- Covers a control board with 340 V capacitors on an earthed steel panel, inside a 12 kV breaker.
- Datum: the panel's face, at the board's centre.
- Board: 202 × 164 mm. Its capacitors reach 39.1 mm off the panel, and their vents need at least 5 mm of free room.
- Four M4 nuts in the panel at (±113, ±64) mm.
- A warning lamp at (56, 37) mm must be visible.
- Two plugs enter at the lower edge, centred at x = +64 mm (46 mm wide) and −64 mm (41 mm wide).
- In front of the board, live 12 kV metal stands 145 mm off the panel, behind a plastic wall. Keep as far from it as possible.
- Wiring runs 130 mm to the right of the datum.
- The cover must be earthed. 1,200 a year.

Depth is the main compromise: capacitor vents want room, and the 12 kV parts want distance. A cover 47 mm deep leaves 6.9 mm over the cans and 98 mm to the live metal straight ahead.

It is a box of 1 mm steel, cut by laser and bent, 210 × 172 mm outside, which leaves 3 mm round the board. At 1,200 a year that needs no press tool. The side walls end in 14 mm feet with the screw holes; they stay inside the wiring's limit. The upper and lower walls stop 0.5 mm short of the panel, so only the feet seat. Walls stop short of each other at the corners, to let the bends form.

The box is powder coated, with the feet masked so that the screws earth it. A 5 mm hole shows the lamp. Two notches in the lower wall, 25 mm deep, give each plug about 3 mm on either side.

The part in FreeCAD (millimetres):

```python
"""Control cover."""

import math

import FreeCAD as App
import Part
from FreeCAD import Vector

CLEAR = {3: 3.4, 4: 4.5, 5: 5.5, 6: 6.6, 8: 9, 10: 11, 12: 13}  # clearance holes
COVER_T = 1
MODULE_W = 210
MODULE_H = 172
MODULE_DEPTH = 47
MODULE_FLANGE = 14
MODULE_SCREWS = [(a * (MODULE_W / 2 + 8), b * 64) for a in (-1, 1) for b in (-1, 1)]
LAMP, LAMP_WINDOW = (56, 37), 5  # it glows while the capacitors are charged
SOCKET_PITCH, NOTCH_DEPTH = 5.08, 25
SOCKETS = {  # place on the board's lower edge, and each pin's net
    "J1": (64, ["POSITION", "WETTING", "READY", "READY_COM", "CLOSE", "COMMON", "TRIP", "GND", "+220V"]),
    "J2": (-64, ["LOCK_FEED", "ARMED", *["COIL+"] * 3, *["COIL-"] * 3]),
}


def outline(corners):
    """A polygon of corners (u, v) or (u, v, radius); those with a radius are right angles."""
    points = [Vector(corner[0], corner[1], 0) for corner in corners]
    bends = []
    for i, (u, v, *radius) in enumerate(corners):
        point, r = points[i], radius[0] if radius else 0
        a = (points[i - 1] - point).normalize() * r
        b = (points[(i + 1) % len(points)] - point).normalize() * r
        bends.append((point + a, point + (a + b) * (1 - math.sqrt(0.5)), point + b, r))
    edges = []
    for (start, middle, end, r), following in zip(bends, bends[1:] + bends[:1]):
        if r:
            edges.append(Part.Arc(start, middle, end).toShape())
        edges.append(Part.LineSegment(end, following[0]).toShape())
    return Part.Face(Part.Wire(edges))


def patch(u0, v0, u1, v1, radius):
    return outline([(u0, v0, radius), (u1, v0, radius), (u1, v1, radius), (u0, v1, radius)])


def folded(path, t, length):
    """Sheet with square bends, of inner radius t, centred on the XY plane; the metal lies to the left of the path."""
    ways = [(Vector(*b, 0) - Vector(*a, 0)).normalize() for a, b in zip(path, path[1:])]
    right, left = [], []
    for point, before, after in zip(path, [Vector()] + ways, ways + [Vector()]):
        turn, both = before.cross(after).z, before + after
        near, far = ([2 * t], [t]) if turn > 0 else ([t], [2 * t]) if turn < 0 else ([], [])
        right.append((*point, *near))
        left.append((point[0] - t * both.y, point[1] + t * both.x, *far))
    sheet = outline(right + left[::-1]).extrude(Vector(0, 0, length))
    return sheet.translated(Vector(0, 0, -length / 2))


x, z, y, bend = MODULE_W / 2, MODULE_H / 2, -MODULE_DEPTH, 2 * COVER_T
edge = x + MODULE_FLANGE
sides = folded([(-edge, -COVER_T), (-x, -COVER_T), (-x, y), (x, y), (x, -COVER_T), (edge, -COVER_T)], COVER_T, 2 * (z - bend))
ends = folded([(-0.5, z), (y, z), (y, -z), (-0.5, -z)], COVER_T, 2 * (x - bend))
upright = App.Placement(Vector(), App.Rotation(Vector(1, 1, 1), 120))  # X to Y, Y to Z, Z to X
cover = sides.fuse(ends.transformed(upright.toMatrix())).removeSplitter()

cuts = [Part.makeCylinder(CLEAR[4] / 2, COVER_T, Vector(u, 0, v), Vector(0, -1, 0)) for u, v in MODULE_SCREWS]
cuts.append(Part.makeCylinder(LAMP_WINDOW / 2, COVER_T, Vector(LAMP[0], y, LAMP[1]), Vector(0, 1, 0)))
for u, pins in SOCKETS.values():  # notches for the plugs
    half = len(pins) * SOCKET_PITCH / 2 + 3
    notch = patch(u - half, -NOTCH_DEPTH, u + half, NOTCH_DEPTH, 2).extrude(Vector(0, 0, COVER_T))
    cuts.append(notch.translated(Vector(0, 0, -z)))

result = cover.cut(cuts)
Part.show(result)
```
